On a drone's camera gimbal, a 24 mm wide arm carries cables in an open groove along its top and down behind its leg to the roll motor, and all this needs a cover against rain and dust. Seen from the camera ball's centre, the arm's top is 54.5 mm up; its leg lies 73 to 83 mm aft, with an M2 thread in each side 78 mm aft and 28 mm up; the 36 mm motor lies 55 to 73 mm aft on the fore-and-aft axis, ahead of it a yoke turns up to the 55 mm plane, and the cables bulge 6 mm behind the leg. The arm swings about an upright axis 22 mm aft, past a fixed screw head that reaches 24.7 mm from that axis just above the arm; 150 covers a year.

The cover has to go on after the cables are laid, so it slides over the arm from behind and is open at the front. That shape, a channel running into a round cup, comes straight from sintering in PA12 with 1.5 mm walls and no mould.

The channel clears the arm by 0.3 mm on top and at the sides. It begins 26 mm from the swing axis, which takes it past the fixed screw head with 1.3 mm to spare. The cup is 43 mm inside, round the 36 mm motor, and starts at 56 mm aft, 1 mm behind the turning yoke. Behind the leg the channel leaves 7.5 mm, and the cup's domed end more, so the cables can bend without being pinched.

The cup alone would not keep rain and dust off the motor. To let the leg through as the cover slides on, its top has a slot 24.6 mm wide and 17 mm long, from the cup's front edge to the leg, and the arm above shelters this only from rain that falls straight down. So a strip of 0.5 mm aluminium sheet closes it, 34 mm wide and 16.5 mm long, bent to the cup's 23 mm outer radius, so that it laps the cup by 4 mm on each side of the slot. Once the cover is screwed on, the strip goes in from the side, under the arm, and is bedded over the slot and against the leg in neutral-cure silicone. It has to be cut free before the cover comes off again.

One M2 screw a side holds it. Round each hole an inner pad fills the 0.3 mm play to 0.05 mm, so tightening does not bend the thin wall.

CAD program (FreeCAD, mm):

```python
"""Arm cowl. Slides over the pan arm from behind: it closes the leads' groove and houses the roll motor."""

import FreeCAD as App
import Part
from FreeCAD import Vector

CLEAR = {2: 2.4, 2.5: 2.9, 3: 3.4}  # clearance holes, ISO 273 medium
KNEE_R = 7
ARM_Z = 200.5
CLAMP_H = 11.5
PLATE_T = 2
POST_L = 2 * CLAMP_H
UPPER_Z = ARM_Z + CLAMP_H
SEAM_Z = UPPER_Z + PLATE_T
LUG_PLAY = 0.05
SHELL_PLAY = 0.3
PAN_Y = -217
BALL_Y = -239
BALL_Z = 91
DAMPER_GAP = 22
CARRIER_Z = SEAM_Z - POST_L - PLATE_T
FLOAT_Z = CARRIER_Z - DAMPER_GAP - PLATE_T
GM_H = 18
PAN_CUP_D = 46
PAN_CUP_T = 1.5
PAN_Z = FLOAT_Z - PAN_CUP_T
HUB_Z = PAN_Z - GM_H
LINK_W = 24
LINK_T = 10
ROLL_FACE, ROLL_CUP_D, ROLL_CUP_END, COWL_WALL, COWL_SCREW_Z = 55, 46, 95, 1.5, 28  # from the ball's centre: ROLL_FACE and ROLL_CUP_END aft, COWL_SCREW_Z up


def rod(d, start, way, length):
    """A boss, or the tool for a hole."""
    return Part.makeCylinder(d / 2, length, Vector(*start), Vector(*way))


def outline(points):
    return Part.Face(Part.makePolygon(points + points[:1]))


ROLL_BASE = ROLL_FACE + GM_H
HUB_TOP, HUB_Y, COWL_SCREW_Y = HUB_Z - BALL_Z, PAN_Y - BALL_Y, ROLL_BASE + LINK_T / 2


def near(solid, y, z):
    """The solid's edges across the arm at this place."""
    return [e for e in solid.Edges if e.CenterOfMass.distanceToPoint(Vector(0, y, z)) < 0.5]


def cowl_body(wall=0):
    """The cowl's skin, or with a wall the room inside it."""
    half, top, end = LINK_W / 2 + SHELL_PLAY + COWL_WALL - wall, HUB_TOP + SHELL_PLAY + COWL_WALL - wall, ROLL_CUP_END - wall
    front, under, r = HUB_Y + PAN_CUP_D / 2 + 3 - wall, HUB_TOP - LINK_T, ROLL_CUP_D / 2 - wall
    corners = [(front, 0)] if wall else [(front, under), (ROLL_BASE, under), (ROLL_BASE, 0)]
    side = [(front, top), *corners, (end - 3, 0), (end - 3, top)]
    body = outline([Vector(-half, y, z) for y, z in side]).extrude(Vector(2 * half, 0, 0))
    body = body.makeFillet(14 - wall, near(body, end - 3, top))
    if not wall:
        body = body.makeFillet(KNEE_R, near(body, ROLL_BASE, under))
    cup = [(0, ROLL_FACE + 1 - wall), (r, ROLL_FACE + 1 - wall), (r, end - 1), (r - 3, end + 2), (10, end + 3.4), (0, end + 3.4)]
    cup = outline([Vector(x, y, 0) for x, y in cup]).revolve(Vector(0, 0, 0), Vector(0, 1, 0), 360)
    return body.fuse(cup).removeSplitter()


cowl = cowl_body()
cowl = cowl.cut(cowl_body(COWL_WALL))  # also opens the cup's top for the leg; a sheet strip closes this slot after fitting
for s in (-1, 1):
    cowl = cowl.fuse(rod(7, (s * (LINK_W / 2 + LUG_PLAY), COWL_SCREW_Y, COWL_SCREW_Z), (s, 0, 0), 1))
    cowl = cowl.cut(rod(CLEAR[2], (s * LINK_W / 2, COWL_SCREW_Y, COWL_SCREW_Z), (s, 0, 0), 3))

result = cowl.removeSplitter()
Part.show(result)
```
